The battery of a foam drone needs a firm base in its bay, because foam alone would dent and tear under the strap. Datum: centre of the bay's floor; x to the side, y aft.

The bay is 63 wide and 140 long. The pack, 37 wide, 70 long and 205 g, lies from y -62 to 8. A separate upright stop, 3 thick, stands behind it from y 8 to 11 and has two tenons 9 wide at x ±11. A strap, 12 wide and 1.2 thick, goes round pack and base. It lies in a groove of the foam, 16 wide and centred at y -6.5.

The aircraft stands and lands on its tail, so the pack pushes the stop aft with up to 6 N. Crews change the pack daily. Allow for 2,000 a year.

The base has to spread the stop's 6 N into foam, so I make it nearly as large as the bay: 50 x 132 mm, with corners of 8 mm. Glued down over some 5,500 mm², it loads the foam with only about 0.001 N/mm² in shear.

2 mm plywood is stiff enough, as the foam backs it everywhere but at the strap's groove. The laser cuts the outline and the joints in one pass.

Two mortises of 9.1 x 3.1 mm take the stop's tenons with 0.1 mm of play. At the strap, both sides step in by 3 mm to a waist of 44 mm. The front end of the waist lies 0.5 mm ahead of the strap and keeps it from creeping forward.

The model, in CadQuery:

```python
"""Battery floor."""

import cadquery as cq

PLY = 2  # thickness of the plywood
SIDES = (1, -1)  # left, right
FLOOR_Y, FLOOR, NOTCH_Y, STRAP_NOTCH = 239, (50, 132), 245, (44, 38)
STOP_Y, STOP, STOP_TENON, STOP_TENON_X = 247, (40, 3, 13), 9, 11  # the stop bears the pack in hover and on landing

notches = (
    cq.Workplane("XY")
    .pushPoints([(side * FLOOR[0] / 2, NOTCH_Y - FLOOR_Y) for side in SIDES])
    .rect(FLOOR[0] - STRAP_NOTCH[0], STRAP_NOTCH[1])
    .extrude(PLY)
)
# mortises for the stop
mortises = (
    cq.Workplane("XY")
    .pushPoints([(side * STOP_TENON_X, STOP_Y + STOP[1] / 2 - FLOOR_Y) for side in SIDES])
    .rect(STOP_TENON + 0.1, STOP[1] + 0.1)
    .extrude(PLY)
)
floor = (
    cq.Workplane("XY")
    .rect(*FLOOR)
    .extrude(PLY)
    .edges("|Z")
    .fillet(8)
    .cut(notches)
    .cut(mortises)
)

result = floor
```
